A coil spring presses each drive wheel of a transport vehicle onto the floor. This part holds the spring's upper end, and it also forms one half of the stop that ends the wheel's rise.

- Above it is a 7.9 mm steel plate with a 10.4 mm hole on the spring's axis.
- The spring is 48 outside, of 5 mm wire, 118 long when free and 82 as fitted, with 443 N. It goes in sideways, slack, and must not wander off afterwards.
- From the spring's lower end, a matching stop with a flat 18 mm tip stands 29.3 up inside the coils.
- The two must meet after about 23 mm of further compression, tilted 4 degrees to each other. The lower tip swings with the wheel's arm, and by then stands 6 mm off the upper one's axis.
- The stop then carries up to 1,800 N, quietly and without grease.
- Yearly need: 80.

Contact against steel coils, a tilted stop and no grease all point to acetal, turned from bar.

A 50 mm flange, 4 thick, covers the spring's end. Below it the body is 37 across for 8 mm, which leaves 0.5 mm all round inside the 38 mm coils and centres them. From there it tapers to 18, so the coils don't rub when the lower end swings with the arm.

The length follows from the stop: 82 less 29.3 for the other tip less 23.4 of travel leaves 29.3 from flange to tip. The spring is then still 59 long, well above its solid length of about 43. The two 18 mm tips meet 6 mm off centre and share about 150 mm², on which 1,800 N averages 12 MPa, well below the 60 MPa or so at which acetal yields. The tilt loads one edge first, and acetal can give a little there.

A 9.9 mm pin, 5 long, drops into the plate's hole and locates the seat. It is short, so the spring set slides in with little height to spare.

The part in FreeCAD (millimetres):

```python
"""Spring seat, drawn upside down: the face that bears on the plate lies on z = 0, the pin points to -z and the nose to +z."""

import FreeCAD as App
import Part
from FreeCAD import Vector

LEAD = 0.5  # lead-in chamfer
SPRING_D = 48
SPRING_WIRE = 5
SEAT_T = 4
SEAT_NOSE = 29.3
SEAT_PIN = (10, 5)


def spun(profile):
    """A profile of (diameter, z), revolved about z."""
    points = [Vector(d / 2, 0, z) for d, z in profile]
    face = Part.Face(Part.makePolygon(points + points[:1]))
    return face.revolve(Vector(0, 0, 0), Vector(0, 0, 1), 360)


def seat_profile():
    """Flange and nose. The nose guides the spring, and meets the other seat's at the end of the travel."""
    bore = SPRING_D - 2 * SPRING_WIRE - 1
    return [(SPRING_D + 2, 0), (SPRING_D + 2, SEAT_T), (bore, SEAT_T), (bore, SEAT_T + 8), (18, SEAT_T + SEAT_NOSE), (0, SEAT_T + SEAT_NOSE)]


pin, length = SEAT_PIN[0] - 0.1, SEAT_PIN[1]
result = spun([(0, -length), (pin - 1, -length), (pin, LEAD - length), (pin, 0), *seat_profile()])
Part.show(result)
```
